Plates travel through our laboratory line on flat magnetic movers, and each mover needs a nest on top. Take the mover's centre as zero.

The mover is 115 x 155 mm with 12 mm corner radii, and has four M4 threads, 7.5 mm deep, on a 60 x 100 mm rectangle. Don't overhang it, as movers pass close to each other. It carries 0.8 kg, of which a full plate takes 0.3 kg.

The plate is standard SBS ware with a base of 127.76 x 85.48 mm, its long side along the mover's. A robot sets it down from above and may be 1.5 mm off. It grips the long sides at their middle with fingertips 32 mm long, which start 3 mm above the plate's base and open to 61 mm from the centre.

Spilled buffer and 70% ethanol are normal. We need 60 a year.

PVC stands buffer and ethanol, mills cleanly and weighs half as much as aluminium. The finished piece is about 130 cm³, or 0.18 kg, well inside the 0.5 kg left by the plate. Sixty a year don't pay for a mould, so it is milled from plate.

It has the mover's outline. The nest is 128.4 x 86.2 mm, which leaves about 0.3 mm a side, so the plate sits in a known place. A 1.5 mm chamfer round the upper edge catches a plate set down off centre. The corners are relieved with 8 mm bores, which keeps the cutter's radius away from the plate's corners.

The walls are only 5 mm high. A way 60 mm wide cuts through both long ones, with 14 mm to spare at each end of the fingertips. The floor is 6 mm thick, and four countersunk M4 screws lie below the plate.

The model, in build123d:

```python
"""Puck."""

from build123d import *

NEST = (86.2, 128.4, 5)
LEAD_IN = 1.5
NEST_RELIEF = 8
FINGER_WAY = 60
MOVER, MOVER_HOLES, PUCK_R, PUCK_FLOOR = (115, 155, 12), (60, 100), 12, 6
Z = Vector(0, 0, 1)
UPRIGHT, CUT, SIDES = (Align.CENTER, Align.CENTER, Align.MIN), Mode.SUBTRACT, (-1, 1)
CLEAR = {3: 3.4, 4: 4.5, 5: 5.5, 6: 6.6}


def about(size, middle=0):
    return middle - size / 2, middle + size / 2


def block(x, y, z, r=0, mode=Mode.ADD):
    """A box between the limits x, y and z; r rounds its upright edges."""
    with BuildSketch(Plane.XY.offset(z[0])) as plan:
        with Locations((sum(x) / 2, sum(y) / 2)):
            RectangleRounded(x[1] - x[0], y[1] - y[0], r) if r else Rectangle(x[1] - x[0], y[1] - y[0])
    extrude(plan.sketch, z[1] - z[0], mode=mode)


def boss(d, length, at=(0, 0, 0), along=Z, mode=Mode.ADD):
    with Locations(Plane(at, z_dir=along)):
        Cylinder(d / 2, length, align=UPRIGHT, mode=mode)


def holes(places, along, d, depth, **kind):
    return [dict(at=tuple(at), along=tuple(along), d=d, depth=depth, **kind) for at in places]


def passing(places, along, m, depth, **kind):
    return holes(places, along, CLEAR[m], depth + 3, **kind)


def sunk(places, along, m, depth):
    return passing(places, along, m, depth, countersink=round(2.24 * m, 2))


def drill(table):
    """Cuts a table of holes; depth reaches to the drill's point, threads are plain."""
    tools = []
    for h in table:
        r = h.get("ream", h["d"]) / 2
        wall = [(r, h["depth"] - 0.6 * r), (0, h["depth"])]
        if "tap" in h:
            mouth = [(h["tap"] / 2, 0), (h["tap"] / 2, h["tap_depth"]), (r, h["tap_depth"])]
        elif "countersink" in h:
            mouth = [(h["countersink"] / 2, 0), (r, h["countersink"] / 2 - r)]
        elif "counterbore" in h:
            mouth = [(h["counterbore"][0] / 2, 0), (h["counterbore"][0] / 2, h["counterbore"][1]), (r, h["counterbore"][1])]
        else:
            mouth = [(r, 0)]
        half = Face(Wire.make_polygon([(a, 0, b) for a, b in [(0, 0), *mouth, *wall]]))
        tools.append(Solid.revolve(half, 360, Axis.Z).moved(Location(Plane(h["at"], z_dir=h["along"]))))
    add(tools, mode=CUT)


def square(a, b, x=0, y=0):
    return [(x + i * a / 2, y + j * b / 2) for i in SIDES for j in SIDES]


PUCK_SCREWS = sunk([(x, y, 0) for x, y in square(*MOVER_HOLES)], -Z, 4, PUCK_FLOOR)


def nest(size=(NEST[0] + 12, NEST[1] + 12), r=3):
    """SBS nest, its long sides along y; z = 0 under the plate."""
    with BuildPart() as part:
        block(about(size[0]), about(size[1]), (-PUCK_FLOOR, NEST[2]), r)
        block(about(NEST[0]), about(NEST[1]), (0, NEST[2]), mode=CUT)
        chamfer(faces().sort_by(Axis.Z)[-1].inner_wires()[0].edges(), LEAD_IN)
        for x, y in square(*NEST[:2]):
            boss(NEST_RELIEF, NEST[2], (x, y, 0), mode=CUT)
        block(about(size[0]), about(FINGER_WAY), (0, NEST[2]), mode=CUT)  # open to the fingers
    return part.part


with BuildPart() as part:
    add(nest(MOVER, PUCK_R))
    drill(PUCK_SCREWS)

result = part.part
```
